- Carries a single-cylinder diesel with its pump, about 57 kg, on four rubber mounts.
- Datum: inner face of the left of two parallel tubes. Both are 45 mm wide with level tops, and the gap between them is 142.5 mm.
- Mounts: 40 mm in diameter with M10 studs, at 20 and 120 mm from the datum, in two rows 250 mm apart along the tubes. Their nuts go on from below.
- Load: 420 N a mount, at three times the pack's weight, with constant vibration.
- Hands reach around it in service, so no sharp rim. The shop's tumbler takes pieces up to 300 mm.
- Outdoors, with oil and fuel spills. 200 a year.

The mounts stand close to the tubes, 20 mm from one and 22.5 from the other, so the plate hardly spans at all. The moment at a mount is about 420 x 22.5 = 9.5 N m. If only a 40 mm strip carried it, less the 11 mm hole, 6 mm plate would see about 55 MPa, so S235 without ribs is enough.

The plate is laser-cut to 205 x 340 mm. It laps 31 mm onto each tube and leaves 14 mm of tube beside it for the weld. Its length puts the holes 45 mm from the ends. They are 11 mm for the M10 studs, and the nuts below clear the tubes.

At 340 mm it is too long for the tumbler, so a cutter chamfers the rim by 0.5 mm on both faces while screws through the four holes hold it. The corners are rounded at 8 mm.

The model, in CadQuery:

```python
"""Engine plate. The origin is level with the tubes' tops, 165 mm to the right of the brief's datum and midway between the two rows of mounts; y runs along the tubes."""

import cadquery as cq

TUBE = 45
NARROW = 35
BAY = 420
BEARER_X = -45
INNER_X = (BAY + TUBE) / 2
ENGINE_AT = (-45, 1510, 550)
ENGINE_PLATE_L = 340
ENGINE_PLATE_T = 6
ENGINE_FEET = [(x, y) for x in (-145, -45) for y in (-125, 125)]
EDGE_BREAK = 0.5
CLEAR = {3: 3.2, 4: 4.5, 5: 5.5, 6: 6.6, 8: 9, 10: 11, 12: 13, 20: 21}


def break_rims(body, size):
    """Chamfers the outline of the open plate on both faces; with size 0 it stays as cut."""
    return body.faces("|Z").edges().chamfer(size) if size else body


edge = EDGE_BREAK

left, right = -INNER_X - ENGINE_AT[0], BEARER_X - ENGINE_AT[0]
plate = (
    cq.Workplane("XY")
    .center((left + right) / 2, 0)
    .box(right - left + NARROW / 2, ENGINE_PLATE_L, ENGINE_PLATE_T, centered=(True, True, False))
    .edges("|Z")
    .fillet(8)
)
plate = break_rims(plate, edge)
plate = (
    plate.faces(">Z")
    .workplane(origin=(0, 0, 0))
    .pushPoints(ENGINE_FEET)
    .hole(CLEAR[10])
)

result = plate
```
